This housing carries the works of a waterproof model-car servo, between covers that meet it 6.7 mm above the base (outline 40 x 20.3 mm) and at 26.4 mm (39.7 x 20 mm), each joint with a 0.45 x 0.85 mm square-cut seal; four 1.7 mm screws pass at x = ±17, y = ±7.1. On the centre line it holds the output's 6 mm bore bearing (x = 9.9, height 29 to 32, 260 N), a 4 mm axle bush (x = -1, foot at 23.5) and a 1.49 mm axle (x = -10, foot at 29.5), round which a gear 7.8 mm inside turns from 28.5 to 31.3. Below hang a 15.5 mm motor (x = -10, face at 22.7, 5 mm boss, two M1.6 screws 11 apart, pinion up to 28.4), a 10 mm square potentiometer (x = 9.9, face at 24.5, 4.5 deep, with a 4.5 mm bush 1.2 high and a 3 mm shaft that runs up through the bearing to the output) and a board at 8 to 9. A 15.5 mm gear at x = -1, height 27.1 to 28, must slide out sideways. We need 100,000 a year.

So many seats at fixed places, 100,000 times a year, call for one moulding. Glass-filled nylon is stiff enough to hold the axles, and the outside and the hollow are drafted 0.5 degree along the height.

A 2.3 mm deck divides gears from motor, and thickens to 4.1 mm at the motor's seat. The x = -10 axle stands right over the motor's pinion, so a bridge 7.2 mm across spans it. That leaves 0.3 mm to the gear turning round it. The bridge and the output boss each have a flat, which lets the 15.5 mm gear slide in and opens a window to the pinion.

The output boss takes 260 N, so it is 6.8 mm across and blends into the deck with a 1.5 mm radius, cut to 0.6 along the flat. Grooves 0.6 mm deep leave the seals 0.25 mm proud to be squeezed. The screw holes are cored from both ends and meet at 24 mm, which keeps the core pins shorter. Two bosses beside the potentiometer stop 0.15 mm short of its back, so the heads of the screws in them clamp it.

The part in build123d (millimetres):

```python
"""Middle case."""

import math
from collections import namedtuple
from build123d import *

CASE_L, CASE_W, CASE_R = 40, 20.3, 1.4  # at the seam
DRAFT = 0.5
SEAM_Z, RIM_Z, DECK_Z, KERB_Z = 6.7, 26.4, 26.8, 27.5
WALL = 1.2
INSIDE_R = 0.3
SPIGOT_L, SPIGOT_W, SPIGOT_R = 37.4, 17.6, 1.4  # the raised deck above, the case's mouth below
GROOVE_W, GROOVE_DEPTH = 0.75, 0.6  # round the deck and round the mouth
SCREW_X, SCREW_Y, SCREW_HOLE = 17, 7.1, 2
SCREW_ENTRY = 2.25  # the same holes at the seam
CORNERS = [(sx * SCREW_X, sy * SCREW_Y) for sx in (1, -1) for sy in (1, -1)]
POST_R = 1.9  # corner posts round the case screws
BACKLASH = 0.01  # taken off every tooth; the wheels give more, so that they run free on moulded centres
Gear = namedtuple("Gear", "module teeth shift pressure extra backlash", defaults=(20, 0, BACKLASH))
WHEEL_1 = Gear(0.2, 76, -0.3, backlash=0.05)
OUTPUT_X, CENTRE_X, END_X = 9.9, -1, -10  # the motor stands under the end axle
RUNNING_BORE, AXLE_PLAY = 1.5, 0.01  # reamed bore of the bushes; the play comes off the axles
AXLE_D = RUNNING_BORE - AXLE_PLAY
AXLE_TOP_Z = 39.5
CENTRE_AXLE_L, END_AXLE_L = 16, 10
EDGE = 0.1  # break on the kerb's top edge, and the output boss's overlap with the deck
GEAR_1_PLAY, GEAR_1_SHIFT = 0.3, 0.45  # it slides in from the side, shifted clear of the motor pinion
OUTPUT_Z = 29.5
LOWER_SEAT_DEPTH = 2.5  # how far the lower bearing enters the output gear, whose underside is at OUTPUT_Z
Bearing = namedtuple("Bearing", "bore d width ball balls")
LOWER_BEARING = Bearing(6, 12, 3, 1.6, 10)  # MR126, static rating 295 N
DECK_UNDER_Z = 24.5
WAIST_Z = 24  # where the core pins of the screw holes meet
RIM_EDGE = 0.15
KERB_W, KERB_BOSS_R = 0.85, 1.8  # the kerb runs round the deck, and inside the screw holes
DIP_W, DIP_DEPTH = 6, 0.15  # in the kerb at the motor's end
SCALLOP_R, SCALLOP_DEPTH = 5.8, 0.5
BREAK_OUT = 0.45  # from the middle of a screw hole to the sides of its opening
OUTPUT_BOSS_D = 6.8
OUTPUT_BOSS_BLEND, FLAT_BLEND = 1.5, 0.6  # at its root: all round, and along its flat under wheel 1
BRIDGE_D, BRIDGE_Z, BRIDGE_POST_D, BRIDGE_POST_Z, PINION_ROOM_Z = 7.2, 29.6, 4.9, 31.2, 28.7
MOTOR_Z, MOTOR_PAD_D, MOTOR_PAD_W = 22.7, 7.6, 3.8
MOTOR_SCREW_Y, MOTOR_SCREW_Z, MOTOR_SCREW_HOLE, MOTOR_SCREW_SINK = 5.5, 26.5, 1.8, 3.6
RIB = 0.9
BOARD_RIB_X, BOARD_RIB_Y = (1.5, 13.2), 7.9  # clear of the potentiometer's screws
BUSH_BOSS_D = 6.4  # under the deck bush
PLAY, MOTOR_BOSS_PLAY = 0.1, 0.05  # round bought parts and covers
END_PLAY = 0.2  # of all that lies between two mouldings, so that the screws close the joints first
LIP_Z = 8
LIP_LEAD = 0.3
BUSH_D = 4
DECK_BUSH_Z = AXLE_TOP_Z - CENTRE_AXLE_L
MOTOR_BOSS_D = 5
POT_SIDE, POT_H, POT_BUSH_D, POT_BUSH_H, POT_SHAFT_D = 10, 4.5, 4.5, 1.2, 3
POT_FENCE_H = 2.5
POT_SCREW_Y = 6.5
POT_SCREW_L = 4
POT_PILOT = 1.15
POT_NIP = 0.15  # the bosses end short of its back, so that the screws' heads clamp it
BOARD_X0 = -1.4
BOARD_T = 1
LEAN = math.tan(math.radians(DRAFT))
UP = (Align.CENTER, Align.CENTER, Align.MIN)
DOWN = (Align.CENTER, Align.CENTER, Align.MAX)
MOUTH_Z = SEAM_Z + GROOVE_DEPTH
POT_Z = DECK_UNDER_Z - POT_H
SPIGOT_TOP_Z = OUTPUT_Z + LOWER_SEAT_DEPTH
LOWER_BEARING_Z = SPIGOT_TOP_Z - LOWER_BEARING.width


def level(z):
    return Plane.XY.offset(z)


def tip_d(gear):
    return gear.module * (gear.teeth + 2 + 2 * gear.shift)


def case_outline(z, inset=0):
    with BuildSketch(level(z)) as outline:
        RectangleRounded(CASE_L - 2 * inset, CASE_W - 2 * inset, CASE_R)
    return outline.sketch


def spigot_outline(z, grow=0):
    with BuildSketch(level(z)) as outline:
        RectangleRounded(SPIGOT_L + 2 * grow, SPIGOT_W + 2 * grow, SPIGOT_R + grow)
    return outline.sketch


def corner_blocks(z, radius):
    """A block in each corner, rounded about the case screw."""
    reach = 10
    with BuildSketch(level(z)) as blocks:
        with GridLocations(2 * (SCREW_X - radius) + reach, 2 * (SCREW_Y - radius) + reach, 2, 2):
            RectangleRounded(reach, reach, radius)
    return blocks.sketch


def seal_groove(z):
    with BuildSketch(level(z)) as groove:
        RectangleRounded(SPIGOT_L + 2 * GROOVE_W, SPIGOT_W + 2 * GROOVE_W, CASE_R)
        RectangleRounded(SPIGOT_L, SPIGOT_W, SPIGOT_R, mode=Mode.SUBTRACT)
    return groove.sketch


def pinion_room():
    """Centres the motor's boss, and is the room for its pinion under the bridge."""
    with BuildPart() as room:
        with BuildSketch(level(MOTOR_Z)):
            with Locations((END_X, 0)):
                Circle((MOTOR_BOSS_D + MOTOR_BOSS_PLAY) / 2)
        extrude(amount=PINION_ROOM_Z - MOTOR_Z, taper=DRAFT)
    return room.part


def case_room():
    """The hollow of the middle case, round its posts, ribs and seats."""
    with BuildPart() as room:
        extrude(spigot_outline(MOUTH_Z), DECK_UNDER_Z - MOUTH_Z, taper=DRAFT)
        fillet(room.edges().group_by(Axis.Z)[-1], INSIDE_R)
        extrude(corner_blocks(MOUTH_Z, POST_R), DECK_UNDER_Z - MOUTH_Z, taper=-DRAFT, mode=Mode.SUBTRACT)
        # rebate for the lower case ring, which is stretched round the four posts
        with BuildSketch(level(SEAM_Z)):
            RectangleRounded(SPIGOT_L, SPIGOT_W, SPIGOT_R)
            add(corner_blocks(0, POST_R), mode=Mode.SUBTRACT)
            add(seal_groove(0))
        extrude(amount=GROOVE_DEPTH)
        # ribs that keep the board down, and a pair that stops its end
        for z, places in ((LIP_Z + BOARD_T + END_PLAY, BOARD_RIB_X), (LIP_Z + PLAY, [BOARD_X0 - PLAY - RIB / 2])):
            with BuildSketch(level(z)):
                with Locations([(x, side * (BOARD_RIB_Y + 1)) for x in places for side in (1, -1)]):
                    Rectangle(RIB, 2)
            extrude(amount=DECK_UNDER_Z - LIP_Z, taper=-DRAFT, mode=Mode.SUBTRACT)
        # the motor's seat and the boss under the centre axle
        with BuildSketch(level(MOTOR_Z)):
            with Locations((END_X, 0)):
                Circle(MOTOR_PAD_D / 2)
                SlotCenterToCenter(2 * MOTOR_SCREW_Y, MOTOR_PAD_W, rotation=90)
            with Locations((CENTRE_X, 0)):
                Circle(BUSH_BOSS_D / 2)
            with Locations(((END_X + CENTRE_X) / 2, 0)):
                Rectangle(CENTRE_X - END_X, WALL)
        extrude(amount=DECK_UNDER_Z - MOTOR_Z, mode=Mode.SUBTRACT)
        # the potentiometer's fences and screw bosses
        with BuildSketch(level(DECK_UNDER_Z)):
            with Locations((OUTPUT_X, 0)):
                with GridLocations(POT_SIDE + PLAY + RIB, 0, 2, 1):
                    Rectangle(RIB, POT_SIDE * 0.6)
        extrude(amount=-POT_FENCE_H, mode=Mode.SUBTRACT)
        with BuildSketch(level(POT_Z + POT_NIP)):
            with Locations([(OUTPUT_X, side * POT_SCREW_Y) for side in (1, -1)]):
                Circle(POT_SCREW_Y - (POT_SIDE + PLAY) / 2)
        extrude(amount=POT_H, taper=-DRAFT, mode=Mode.SUBTRACT)
    return room.part


WAY_X, WAY_W = CENTRE_X + GEAR_1_SHIFT / 2, tip_d(WHEEL_1) + GEAR_1_SHIFT + GEAR_1_PLAY  # the way by which gear 1 slides in


def output_boss():
    """Carries the lower bearing, and blends into the deck."""
    root, foot, height = OUTPUT_BOSS_D / 2, OUTPUT_BOSS_D / 2 + 2 * OUTPUT_BOSS_BLEND, LOWER_BEARING_Z - DECK_Z
    with BuildPart() as boss:
        with BuildSketch(Plane.XZ) as half:
            with Locations((OUTPUT_X, DECK_Z)):
                Polygon((0, -EDGE), (foot, -EDGE), (foot, 0), (root, 0), (root - LEAN * height, height), (0, height), align=None)
            fillet(half.vertices().group_by(Axis.Y)[1].sort_by(Axis.X)[0], OUTPUT_BOSS_BLEND)
        revolve(axis=Axis((OUTPUT_X, 0, 0), (0, 0, 1)))
        with BuildSketch(Plane.XZ) as way:
            with Locations((WAY_X, DECK_Z)):
                Polygon((0, 0), (WAY_W / 2, 0), (WAY_W / 2 + LEAN * height, height), (0, height), align=None)
            fillet(way.vertices().group_by(Axis.Y)[0].sort_by(Axis.X)[-1], FLAT_BLEND)
        extrude(amount=foot, both=True, mode=Mode.SUBTRACT)
    return boss.part


with BuildPart() as case:
    extrude(case_outline(SEAM_Z), RIM_Z - SEAM_Z, taper=DRAFT)
    fillet(case.edges().group_by(Axis.Z)[-1], RIM_EDGE)
    extrude(seal_groove(RIM_Z), -GROOVE_DEPTH, mode=Mode.SUBTRACT)
    extrude(spigot_outline(RIM_Z), KERB_Z - RIM_Z, taper=DRAFT)
    chamfer(case.edges().group_by(Axis.Z)[-1], EDGE)
    # the deck is sunk inside its kerb, which dips at the motor's end and has a scallop on each side of gear 1
    with BuildSketch(level(DECK_Z)):
        Rectangle(SPIGOT_L - 2 * KERB_W, SPIGOT_W - 2 * KERB_W)
        add(corner_blocks(0, KERB_BOSS_R), mode=Mode.SUBTRACT)
    extrude(amount=KERB_Z - DECK_Z, mode=Mode.SUBTRACT)
    with Locations((-SPIGOT_L / 2, 0, KERB_Z)):
        Box(3 * KERB_W, DIP_W, DIP_DEPTH, align=DOWN, mode=Mode.SUBTRACT)
    with Locations((CENTRE_X, 0, KERB_Z - SCALLOP_DEPTH + SCALLOP_R)):
        Cylinder(SCALLOP_R, CASE_W, rotation=(90, 0, 0), mode=Mode.SUBTRACT)
    # output boss and bridge, each with a flat that lets gear 1 slide in
    add(output_boss())
    with BuildSketch(level(DECK_Z)):
        with Locations((END_X, 0)):
            Circle(BRIDGE_D / 2)
        with Locations((WAY_X, 0)):
            Rectangle(WAY_W, CASE_W, mode=Mode.SUBTRACT)
    extrude(amount=BRIDGE_Z - DECK_Z, taper=DRAFT)
    # snug seat for the MR126, with the same flat
    with Locations((OUTPUT_X, 0, LOWER_BEARING_Z)):
        Cylinder(LOWER_BEARING.bore / 2, LOWER_BEARING.width, align=UP)
    chamfer(case.edges().group_by(Axis.Z)[-1], LIP_LEAD)
    with Locations((WAY_X, 0, LOWER_BEARING_Z)):
        Box(WAY_W + PLAY, CASE_W, LOWER_BEARING.width, align=UP, mode=Mode.SUBTRACT)
    with Locations((END_X, 0, PINION_ROOM_Z)):
        Cylinder(BRIDGE_POST_D / 2, BRIDGE_POST_Z - PINION_ROOM_Z, align=UP)
    add(case_room(), mode=Mode.SUBTRACT)
    add(pinion_room(), mode=Mode.SUBTRACT)
    # holes for the case screws, cored from both ends
    for z, d in ((SEAM_Z, SCREW_ENTRY), (KERB_Z, SCREW_HOLE)):
        with BuildSketch(level(z)):
            with Locations(CORNERS):
                Circle(d / 2)
        extrude(amount=WAIST_Z - z, taper=DRAFT, mode=Mode.SUBTRACT)
    with BuildSketch(level(RIM_Z)):
        with Locations((SCREW_X - BREAK_OUT + SPIGOT_R, 0)):
            with GridLocations(0, 2 * (SCREW_Y + BREAK_OUT + SPIGOT_R), 1, 2):
                Rectangle(2 * SPIGOT_R, 2 * SPIGOT_R)  # at the output end the holes break out of the deck's corners
    extrude(amount=KERB_Z - RIM_Z, mode=Mode.SUBTRACT)
    # seats of the deck bush and the end axle
    for x, d, top, floor in ((CENTRE_X, BUSH_D, DECK_Z, DECK_BUSH_Z), (END_X, AXLE_D, BRIDGE_POST_Z, AXLE_TOP_Z - END_AXLE_L)):
        with Locations((x, 0, top)):
            CounterSinkHole(d / 2, d / 2 + 0.15, top - floor, 90)
    # motor screws
    with Locations([(END_X, side * MOTOR_SCREW_Y, DECK_Z) for side in (1, -1)]):
        CounterBoreHole(MOTOR_SCREW_HOLE / 2, MOTOR_SCREW_SINK / 2, DECK_Z - MOTOR_SCREW_Z, DECK_Z - MOTOR_Z)
    # the potentiometer's bush, shaft and screws
    with Locations((OUTPUT_X, 0, DECK_UNDER_Z)):
        Cylinder((POT_BUSH_D + PLAY) / 2, POT_BUSH_H + PLAY, align=UP, mode=Mode.SUBTRACT)
    with BuildSketch(level(DECK_UNDER_Z)):
        with Locations((OUTPUT_X, 0)):
            Circle(POT_SHAFT_D / 2 + 0.18)
    extrude(amount=SPIGOT_TOP_Z - DECK_UNDER_Z, taper=DRAFT, mode=Mode.SUBTRACT)
    with BuildSketch(level(POT_Z)):
        with Locations([(OUTPUT_X, side * POT_SCREW_Y) for side in (1, -1)]):
            Circle(POT_PILOT / 2)
    extrude(amount=POT_SCREW_L + 0.6, taper=DRAFT, mode=Mode.SUBTRACT)

result = case.part
```
